A casualty of up to 150 kg lies on this cushion while a tracked robot carries him over rough ground. It sits on a flat metal floor, held 2 mm off it by strips of hook-and-loop tape, and a coated cloth cover is glued over it.

Take the floor's middle as datum, x across and y forward, in mm. The head end is limited by a padded console at y 615, the tail by the floor's end at y -818, and the sides by strap anchors at x ±337. Screw heads up to 10.5 across, some on 18 mm washers, stand as much as 5 mm above the floor: at x 0, ±170 and ±240 for y ±265, and at x ±212.5 for y -615, -445, ±85 and 445. Rain, mud and blood must wash off. Twenty a year.

Blood and rain decide the material: closed-cell foam doesn't soak them up if the cloth is torn. It is 25 mm thick, which keeps the lying surface low.

The pad is 580 × 1,360 mm, cut flat from sheet, with 40 mm corner radii so that the cloth goes round without sharp folds. Centred 80 mm behind the floor's middle, it ends 15 mm short of the console's padding and 58 mm short of the floor's end. At the sides 47 mm remains to each strap anchor, so the straps can run down past the edge. A tall person's lower legs lie beyond it.

The tape lifts the pad only 2 mm, and some screw heads stand 5 mm high. Without relief they would press up as hard points under the casualty. Twenty holes of 20 mm take the heads and washers; they go right through, because one flat cut is simpler than pockets.

The part in build123d (millimetres):

```python
"""Pad. The origin is the middle of its underside, 80 mm behind the floor's middle and 2 mm above the floor."""

from build123d import *

TUBE = 50
HULL_X = 378
HULL_Y = 820
RAIL_X = HULL_X - TUBE / 2
END_Y = HULL_Y - TUBE / 2
CROSS_Y = 265
LEDGE_X = 212.5
CROSSES_Y = (-END_Y, -CROSS_Y, CROSS_Y, END_Y)
BAYS_Y = (-(END_Y + CROSS_Y) / 2, 0, (END_Y + CROSS_Y) / 2)
RAIL_SCREWS_Y = (-780, *range(-600, 601, 200), 780)
DECK_SCREWS_X, COVER_SCREW_X, LEDGE_SCREW_Y = (170, 0, -170), 240, 85
DECK_SCREWS = [(x, y) for x in DECK_SCREWS_X for y in CROSSES_Y]
LEDGE_SCREWS = [(s * LEDGE_X, y + k * LEDGE_SCREW_Y) for s in (1, -1) for y in BAYS_Y for k in (1, -1)]  # each holds the edges of two neighbouring floor panels
COVER_SCREWS = [(RAIL_X, y) for y in RAIL_SCREWS_Y] + [(COVER_SCREW_X, y) for y in CROSSES_Y]
PAD = (580, 1360)
PAD_T = 25
PAD_R = 40
PAD_Y = -80
SIDES = (1, -1)  # right, left
FLOOR_SCREWS = DECK_SCREWS + [(s * x, y) for s in SIDES for x, y in COVER_SCREWS]

with BuildPart() as pad:
    with BuildSketch():
        RectangleRounded(*PAD, PAD_R)
        with Locations(*[(x, y - PAD_Y) for x, y in FLOOR_SCREWS + LEDGE_SCREWS if abs(x) < PAD[0] / 2 and abs(y - PAD_Y) < PAD[1] / 2]):
            Circle(10, mode=Mode.SUBTRACT)  # room for the screw heads
    extrude(amount=PAD_T)

result = pad.part
```
